The tail end of a robot's tall electrical cabinet needs closing, and the same wall carries the charge socket and the battery isolator. With the floor and the robot's centreline as datum, the cabinet's 1.5 mm steel skin is 265 mm wide, from y = 110 to 375, with its top at z = 1,904 and 50 mm outside radii at both upper corners; at y = 110 a neighbouring cabinet's rear sheet meets it in the same plane. The deck's underside is at z = 518, and two lugs behind the wall have M4 threads at y = 150 and 320, z = 539. The cabinets are welded together and rest on the deck only at their front; at the rear they hang on screws in such lugs. Allow 600 N on the two here, with a full paint tank next door. Socket and isolator each have a 64 mm square flange, a 40 mm round body and M4 screws on a 48 mm square, and are used standing, by hand. One per robot makes 100 a year.

This wall takes a hand on a plug or key, and its share of the cabinets' weight. At 300 N each, the two bottom screws press on 4 x 1.5 = 6 mm² of sheet with 50 MPa, well below the 140 MPa at which the softest DC01 yields. So it is a flat sheet of 1.5 mm DC01, the same as the skin it is welded to. Laser cutting gives outline and holes in one go, and no bend is needed: the skin stiffens it on three sides.

It covers the skin's end flush, so its outline is the cabinet's own, 265 mm wide with 50 mm corners. It runs from z = 518 to 1,904 and hides the deck's edge. Two 4.5 mm holes at the bottom meet the lugs.

The two units are mine to place. They sit one above the other at z = 760 and 900, where someone standing can reach them. Their 64 mm flanges are then 76 mm apart, enough for a hand on the key while the plug is in. At y = 240 they are almost in the middle, so there is room for thick cables on both sides. Each gets a 41 mm hole and four of 4.5 mm.

The part in build123d (millimetres):

```python
"""Tall rear wall."""

from types import SimpleNamespace as Sizes
from build123d import *

CLEAR = {3: 3.4, 4: 4.5, 5: 5.5, 6: 6.6, 8: 9, 10: 11, 12: 13.5}
LENGTH, WIDTH = 980, 750
HALF_L, HALF_W = LENGTH / 2, WIDTH / 2
SHEET = 1.5  # cabinet sheet
DECK_Z = 518
WELL_Y = 110
LUG_SCREW_Z = 539
TALL_TOP, TALL_R = 1904, 50
TAIL_SCREWS_Y = (-300, 40, 150, 320)
TAIL_UNITS = Sizes(y=240, z=(760, 900), roof_x=410, square=64, t=5, body=40, screws=48)  # charge socket and isolator behind, antenna on top
FLIP = Rot(180, 0, 0)
CUT = Mode.SUBTRACT
HERE = Location()
X = Vector(1, 0, 0)
Y = Vector(0, 1, 0)


def outline(plane, *points):
    """A closed sketch through points (u, v); a third number rounds that corner."""
    with BuildSketch(plane) as sketch:
        Polygon(*[p[:2] for p in points], align=None)
        for u, v, radius in [p for p in points if len(p) > 2]:
            fillet(sketch.vertices().sort_by_distance((u, v, 0))[0], radius)
    return sketch.sketch


def end_view(x):
    return Plane.YZ.offset(x)


def cutter(*points, **callout):
    """What a round tool takes away, from its half section."""
    room = Solid.revolve(Face(Wire.make_polygon([(r, 0, z) for r, z in points])), 360, Axis.Z)
    return Sizes(room=room, callout=callout)


def plain(d, depth, **callout):
    """A hole that runs down from the origin."""
    return cutter((0, 0), (d / 2, 0), (d / 2, -depth), (0, -depth), d=d, depth=depth, **callout)


HOLE_TABLE = []  # each hole that is drilled, with its place, for the machine programs


def drill(hole, places):
    """Sinks that hole at each place into the part that is being built."""
    HOLE_TABLE.extend((hole.callout, place) for place in places if hole.callout)
    with Locations(*places):
        add(hole.room, mode=CUT)


def both(size, middle=0):
    return middle - size / 2, middle + size / 2


def grid_of(size, z=0, turn=HERE, at=(0, 0)):
    return [Pos(x, y, z) * turn for x in both(size[0], at[0]) for y in both(size[1], at[1])]


def frame(origin, x, z):
    return Location(Plane(origin=origin, x_dir=x, z_dir=z))


def facing(way, *points):
    """Places whose z points along way."""
    return [Location(Plane(origin=p, z_dir=way)) for p in points]


def tail_screws():
    return facing(X, *[(HALF_L, y, LUG_SCREW_Z) for y in TAIL_SCREWS_Y])


def tail_unit_screws(z):
    return grid_of((TAIL_UNITS.screws, TAIL_UNITS.screws), z, FLIP)


def tail_unit_places():
    return [frame((HALF_L, TAIL_UNITS.y, z), Y, X) for z in TAIL_UNITS.z] + [Pos(TAIL_UNITS.roof_x, TAIL_UNITS.y, TALL_TOP)]


def tail_unit_holes(places):
    drill(plain(TAIL_UNITS.body + 1, SHEET), places)
    drill(plain(CLEAR[4], SHEET), [at * place for at in places for place in tail_unit_screws(-SHEET)])


with BuildPart() as wall:
    extrude(outline(end_view(HALF_L), (WELL_Y, DECK_Z), (HALF_W, DECK_Z), (HALF_W, TALL_TOP, TALL_R), (WELL_Y, TALL_TOP, TALL_R)), SHEET, -X)
    drill(plain(CLEAR[4], SHEET), tail_screws()[2:])
    tail_unit_holes(tail_unit_places()[:2])

result = wall.part
```
